The auger of a robotic snow blower turns in a welded sheet housing. Its roof also carries electronics and covers. Coordinates: x from the middle, y rearward, z up.
- Side walls: inner faces at x ±298. Back wall: y -232, ending at z 209 outside x ±137, where hand grips need the room above, and higher between.
- Auger: 210 mm across, axis y -350, z 118. Intake height at the front: 305 mm.
- Front panel: ASA plastic, 4.2 mm thread-forming screws at x ±110 and ±260, z 326, against the plane y -446.
- Motor driver: M4 studs at (±89, -381). Circuit board: M3 at (±60, -344) and (±60, -284). Cover: M5 at (±122, -414) and (±122, -300).
- Gear case stay: two M6 screws at (0, -424) and (16, -424), pulling up to 0.5 kN fore and aft in the plane of its upright plate, x 33.5.
- It hangs ahead of the tracks, so every gram counts. Salted snow, -25 to 45 °C.
- 2,000 a year.

Weight argues for thin sheet: at 1.5 mm the roof weighs about 1.9 kg, and each further half millimetre would add 0.6 kg. S355 makes up for the thinness in strength but not in stiffness, which has to come from the bends and gussets. The stay pulls 25.5 mm beside the middle of its two screws, which are 16 mm apart, so the nearer one takes 500 / 2 + 500 x 25.5 / 16 = 1047 N. Under it, 1047 N / (6 x 1.5 mm) gives 116 MPa of bearing pressure, a third of the steel's yield strength.

The back wall is high in the middle and low at the sides, so the roof must be both flat and sloped. I cut it as one blank with two slits at x ±135. The middle tongue stays level for driver and board, while the wings bend down about 45 degrees behind y -335 and pass the auger with 38 mm to spare. The slits are 2.3 mm wide, so that upright gussets can be welded into them. The gussets are 2 mm thick, and slits of just that width would leave no play for the sheet's tolerance; these leave 0.15 mm a side.

At the front the sheet turns up to z 338. This flange takes the panel's screws and stiffens the long free edge. Its holes are slots along x, because of frost. From 20 to -25 °C the plastic panel shrinks more than the steel by 260 mm x 0.000083 x 45 = 1.0 mm at each outer screw and by 0.4 mm at each inner one, and round 4.5 mm holes would give only 0.15 mm. The slots are 4.5 mm wide; the outer two are 7 mm long and give 1.4 mm each way, the inner two are 5.5 mm long and give 0.65 mm. Two tabs a side, 16 mm long, fit slots in the side walls and set the roof's place for welding.

The part in build123d (millimetres):

```python
"""Housing roof."""

import math
from build123d import *

CLEAR = {3: 3.4, 4: 4.5, 5: 5.5, 6: 6.6, 8: 9, 10: 11, 12: 13}  # clearance holes by thread
WELD_HOLE = {4: 6, 5: 7, 6: 8}
CLINCH_HOLE = 4.2  # for self-clinching M3 nuts
SIDES = (1, -1)  # left, right
MOUTH_X, MOUTH_Z = 298, 305  # half the clearing width, intake height
SIDE_T, HOUSING_T, ROOF_T = 2, 2, 1.5  # thin, because all of it hangs ahead of the tracks
ROOF_Z = MOUTH_Z + ROOF_T
TAB_L = 16
FASCIA_BACK = -446
COVER_WELLS = [(s * 122, y) for s in SIDES for y in (-414, -300)]
FASCIA_SCREWS = [(x, 326) for x in (-260, -110, 110, 260)]
FASCIA_SLIDE = {110: 0.5, 260: 1.25}  # how far their slots reach each way beyond a round hole, as the panel shrinks more than the steel in frost
CHUTE_X = 50
THROAT_R = 52
CHUTE_DECK, CHUTE_DECK_T = 331, 4  # top of the steel deck
AUGER_Z = 118
BACK_Y = -232
ROOF_KNEE = -335
WING_Z = 205
TONGUE_X = 135
SLIT_PLAY = 0.15  # on each side of a gusset
WORM_Z = 43  # above the auger's axis
IMPELLER_Z = AUGER_Z + WORM_Z
CUP_R = 111
CUP_BACK = -124
BACK_PLATE_T = 3
DUCT_X = -4.5
STAY_Y, STAY_SCREWS = -424, (0, 16)
BLOWER_BOARD_AT = (0, -314)
BOARD_HOLES = [(s * 60, e * 30) for s in SIDES for e in SIDES]
UNITS = {"Track driver": (88, 140, 36), "Converter": (64, 80, 30), "Charger": (64, 64, 26), "Contactor": (46, 74, 48), "Fuse box": (38, 90, 40), "Branch box": (38, 90, 40),
         "Computer": (76, 104, 36), "RTK receiver": (50, 90, 18), "Blower driver": (58, 190, 34)}
BLOWER_DRIVER_AT = (0, -381)
BLOWER_BOARD_HOLES = [(BLOWER_BOARD_AT[0] + u, BLOWER_BOARD_AT[1] + v) for u, v in BOARD_HOLES]


def polar(r, degrees, u=0, v=0):
    return u + r * math.cos(math.radians(degrees)), v + r * math.sin(math.radians(degrees))


def neighbours(corners):
    """Each corner with its radius and the unit ways to the corner before and after it."""
    points = [Vector(c[0], c[1]) for c in corners]
    for k, (corner, p) in enumerate(zip(corners, points)):
        yield p, corner[2] if len(corner) > 2 else 0, (points[k - 1] - p).normalized(), (points[(k + 1) % len(points)] - p).normalized()


def outline(corners, plane=Plane.XY):
    """A face through corners (u, v) or (u, v, radius)."""
    ends, edges = [], []
    for p, r, back, on in neighbours(corners):
        half = math.radians(back.get_angle(on)) / 2
        ends.append((p + back * (r / math.tan(half)), p + on * (r / math.tan(half))))
        if r:
            edges.append(Edge.make_three_point_arc(ends[-1][0], p + (back + on).normalized() * (r / math.sin(half) - r), ends[-1][1]))
        edges.append(len(ends))
    edges = [Edge.make_line(ends[e - 1][1], ends[e % len(ends)][0]) if isinstance(e, int) else e for e in edges]
    return plane.location * Face(Wire(edges))


def block(x0, x1, y0, y1, z0, z1):
    return Solid.make_box(abs(x1 - x0), abs(y1 - y0), abs(z1 - z0), Plane((min(x0, x1), min(y0, y1), min(z0, z1))))


def peg(at, d, h0, h1, draft=0.0, plane=Plane.XY):
    """A round solid, d across at h0, that widens by its draft toward h1."""
    start = Plane(plane.from_local_coords((at[0], at[1], h0)), x_dir=plane.x_dir, z_dir=plane.z_dir * math.copysign(1, h1 - h0))
    if not draft:
        return Solid.make_cylinder(d / 2, abs(h1 - h0), start)
    return Solid.make_cone(d / 2, d / 2 + abs(h1 - h0) * math.tan(math.radians(draft)), abs(h1 - h0), start)


def band(path, t, radius):
    """The corners of a bent sheet's section, from its middle line and inside radius."""
    sides = [[], []]
    for k, (p, _, back, on) in enumerate(neighbours(path)):
        back, on = -on if k == 0 else back, -back if k == len(path) - 1 else on
        normal = Vector(UP).cross(on - back).normalized()
        reach = t / 2 / normal.dot(Vector(UP).cross(on))
        for corners, s in zip(sides, SIDES):
            q = p + normal * (s * reach)
            corners.append((q.X, q.Y, 0 if k in (0, len(path) - 1) else radius + t * (s * on.cross(back).Z < 0)))
    return sides[0] + sides[1][::-1]


def slab(corners, h0, h1, plane=Plane.XY):
    return Solid.extrude(outline(corners, plane.offset(h0)), plane.z_dir * (h1 - h0))


def holes(points, d, h0, h1, plane=Plane.XY):
    return [peg(at, d, h0, h1, 0, plane) for at in points]


def slot(a, b, d, h0, h1, plane=Plane.XY):
    on = (Vector(b) - Vector(a)).normalized() * (d / 2)
    a, b, side = Vector(a), Vector(b), Vector(UP).cross(on)
    rim = Wire([Edge.make_line(a + side, b + side), Edge.make_three_point_arc(b + side, b + on, b - side), Edge.make_line(b - side, a - side), Edge.make_three_point_arc(a - side, a - on, a + side)])
    return Solid.extrude(plane.offset(h0).location * Face(rim), plane.z_dir * (h1 - h0))


UP = (0, 0, 1)
LEFT = (1, 0, 0)
REAR = (0, 1, 0)
FRONT = (0, -1, 0)
ACROSS = Plane.YZ  # sketches in (y, z), heights along +x
FACING = Plane.XZ  # sketches in (x, z), heights along -y


def ears(name, at, upright=True):
    """The two screw holes of a cased unit."""
    half = UNITS[name][1] / 2 - 6
    return [(at[0] + e * half * (not upright), at[1] + e * half * upright) for e in SIDES]


DECK_LOW = CHUTE_DECK - CHUTE_DECK_T


def housing_tabs(name, play=0):
    """The tabs of one sheet of the housing, or with play the slots that take them."""
    front, mid = BACK_Y + HOUSING_T, HOUSING_T / 2
    both = lambda x, z, normal, t=HOUSING_T: [((x, front, z), normal, FRONT, t, HOUSING_T), ((x, CUP_BACK, z), normal, REAR, t, BACK_PLATE_T)]
    out = lambda degrees: Vector(LEFT).rotate(Axis.Y, -degrees)
    on_scroll = lambda degrees, r, on=0: polar(on, degrees + 90, *polar(r, degrees, 0, IMPELLER_Z))
    tabs = {"back": [((s * MOUTH_X, BACK_Y + mid, z), REAR, (s, 0, 0), HOUSING_T, SIDE_T) for s in SIDES for z in (80, 165)] + [((x, BACK_Y + mid, DECK_LOW), REAR, UP, HOUSING_T + 0.6 * (play > 0), 3) for x in (-10, 100)],
            "roof": [((s * MOUTH_X, y, MOUTH_Z + ROOF_T / 2), UP, (s, 0, 0), ROOF_T, SIDE_T) for s in SIDES for y in (-425, -355)],
            "braces": [tab for s in SIDES for z in (90, 170) for tab in both(s * (TONGUE_X + SIDE_T / 2), z, LEFT, SIDE_T)],
            "duct wall": both(DUCT_X + mid, 292, LEFT),
            "scroll": both(*on_scroll(DUCT_LEAN, CUP_R + mid, 80), out(DUCT_LEAN)) + [tab for a in (-50, -160) for tab in both(*on_scroll(a, CUP_R + mid - 0.15), out(a), HOUSING_T + 0.4)],
            "back plate": [((x, CUP_BACK + BACK_PLATE_T / 2, DECK_LOW), REAR, UP, BACK_PLATE_T, 3) for x in (-6, 106)]}[name]
    return [Plane(at, x_dir=normal, z_dir=way).location * block(-t / 2 - play, t / 2 + play, -TAB_L / 2 - play, TAB_L / 2 + play, 0, depth + 10 * play) for at, normal, way, t, depth in tabs]


DUCT_OUT = CHUTE_X + THROAT_R
DUCT_LEAN = math.degrees(math.asin(CUP_R / math.hypot(DUCT_OUT, DECK_LOW - IMPELLER_Z)) - math.atan2(DUCT_OUT, DECK_LOW - IMPELLER_Z))

y, z = FASCIA_BACK + ROOF_T / 2, MOUTH_Z + ROOF_T / 2
flat, sloped = (band([(y, 338), (y, z), *rest], ROOF_T, 4) for rest in ([(BACK_Y, z)], [(ROOF_KNEE, z), (BACK_Y - 0.55, WING_Z)]))
taps = ears("Blower driver", BLOWER_DRIVER_AT, False), BLOWER_BOARD_HOLES, COVER_WELLS
with BuildPart() as roof:
    add([slab(flat, -TONGUE_X, TONGUE_X, ACROSS)] + [slab(sloped, s * TONGUE_X, s * MOUTH_X, ACROSS) for s in SIDES] + housing_tabs("roof"))
    add([block(s * (TONGUE_X - SLIT_PLAY), s * (TONGUE_X + SIDE_T + SLIT_PLAY), ROOF_KNEE - 7, BACK_Y + 5, 150, 320) for s in SIDES], mode=Mode.SUBTRACT)  # reliefs, filled by the gussets
    add([h for points, d in zip(taps, (4, CLINCH_HOLE, WELD_HOLE[5])) for h in holes(points, d, MOUTH_Z, ROOF_Z)] + holes([(x, STAY_Y) for x in STAY_SCREWS], CLEAR[6], MOUTH_Z, ROOF_Z), mode=Mode.SUBTRACT)
    add([slot((u - FASCIA_SLIDE[abs(u)], v), (u + FASCIA_SLIDE[abs(u)], v), CLEAR[4], 440, 450, FACING) for u, v in FASCIA_SCREWS], mode=Mode.SUBTRACT)

result = roof.part
```
